A control cabinet's side door swings upward on two gas springs of 250 N. Inside the door, each spring needs a fixing point that reaches into the cabinet past the hinge line; this lets the spring press the door shut at the end of its travel.

With the door shut, the spring's eye must sit 90 mm below the hinge line and 24 mm inside it. The door's inner face is 30.5 mm outside that line. The door is a stainless tray of 1.5 mm sheet.

The eye is 10 mm wide and turns on a shoulder screw, 10 mm in diameter, with an M8 thread 11 mm long. It runs against a face 22 mm from the cabinet's end wall, and the fixing point must fit between that face and the wall. The spring's tube is 18 mm in diameter and starts 14 mm from the eye's centre; with the door shut it points down, leaning 2.6° toward the door. Two per cabinet, 24 a year.

The eye's centre is 30.5 + 24 = 54.5 mm from the door's sheet, so this is a short bracket loaded at its tip. I cut it by laser from 12 mm stainless 304 and weld its root to the sheet.

The thickness comes from the screw: a hole tapped M8 right through holds all 11 mm of its thread. It also leaves 10 mm to the end wall.

The lug is 40 mm wide at the root and tapers to 18 at the tip, which ends 12 mm beyond the hole's centre with rounded corners. If the spring pushes square to it, the root sees 250 × 54.5 = 13.6 Nm, or 13,600 / (12 × 40² / 6) = 4 MPa. The lug itself is hardly loaded; the wide root is there for the thin door sheet, over which it spreads the load.

The spring sets the width of the tip. The tube is 4 mm wider than the eye on each side, so it reaches over the lug's face. With the door shut, the corner of its end lies 8 mm from the hole's centre toward the door and 13.6 mm below it. With a 24 mm tip, the lug's edge would be 14.4 mm below the centre there: they would overlap by 0.8 mm, and the door couldn't shut fully. With 18 mm the edge is 12.3 mm below, and the tube clears it by 1.3 mm.

The model, in build123d:

```python
"""Strut lug. Welded inside the door; it carries a spring's eye in behind the hinge line.
The origin is the hole's centre, in the middle of the thickness; with the door shut, +x points into the cabinet and z lies along the hinge line."""

from math import acos, sin, tan
from build123d import *

UP = (0, 0, 1)
CAB_SHEET = 1.5
STRUT_IN = 24


def outline(points):
    """A face through (x, y) or (x, y, radius) corners."""
    edges, ends = [], []
    for before, here, after in zip(points[-1:] + points[:-1], points, points[1:] + points[:1]):
        p = Vector(*here[:2])
        if len(here) < 3 or not here[2]:
            ends.append((p, p))
            continue
        a, b = (Vector(*before[:2]) - p).normalized(), (Vector(*after[:2]) - p).normalized()
        half = acos(a.dot(b)) / 2
        ends.append((p + a * here[2] / tan(half), p + b * here[2] / tan(half)))
        edges.append(Edge.make_three_point_arc(ends[-1][0], p + (a + b).normalized() * here[2] * (1 / sin(half) - 1), ends[-1][1]))
    edges += [Edge.make_line(a[1], b[0]) for a, b in zip(ends, ends[1:] + ends[:1]) if (a[1] - b[0]).length > 1e-6]
    face = Face(Wire(edges))
    return face if face.normal_at().Z > 0 else -face


def prism(points, start, end, plane=Plane.XY, mode=Mode.ADD):
    """An outline on a plane, extruded from start to end along the plane's normal."""
    extrude(plane.offset(start) * outline(points), end - start, dir=plane.z_dir, mode=mode)


def facing(point, way):
    return Location(Plane(origin=point, z_dir=way))


def spots(points, z):
    return [p if len(p) == 3 else (*p, z) for p in points]


def pegs(d, points, z, length, way=UP, mode=Mode.ADD):
    with Locations(*[facing(p, way) for p in spots(points, z)]):
        Cylinder(d / 2, length, align=(Align.CENTER, Align.CENTER, Align.MIN), mode=mode)


def drill(d, points, z, depth, way=UP):
    """Plain holes, or holes tapped right through, from z along way."""
    pegs(d, points, z, depth, way, Mode.SUBTRACT)


CAB_DOOR_DEEP = 28
GASKET_GAP = 4

root = CAB_SHEET - CAB_DOOR_DEEP - GASKET_GAP - STRUT_IN
with BuildPart() as part:
    prism([(root, -20), (12, -9, 10), (12, 9, 10), (root, 20)], -6, 6)      # the narrow tip clears the spring's tube
    drill(8, [(0, 0)], -6, 12)

result = part.part
```
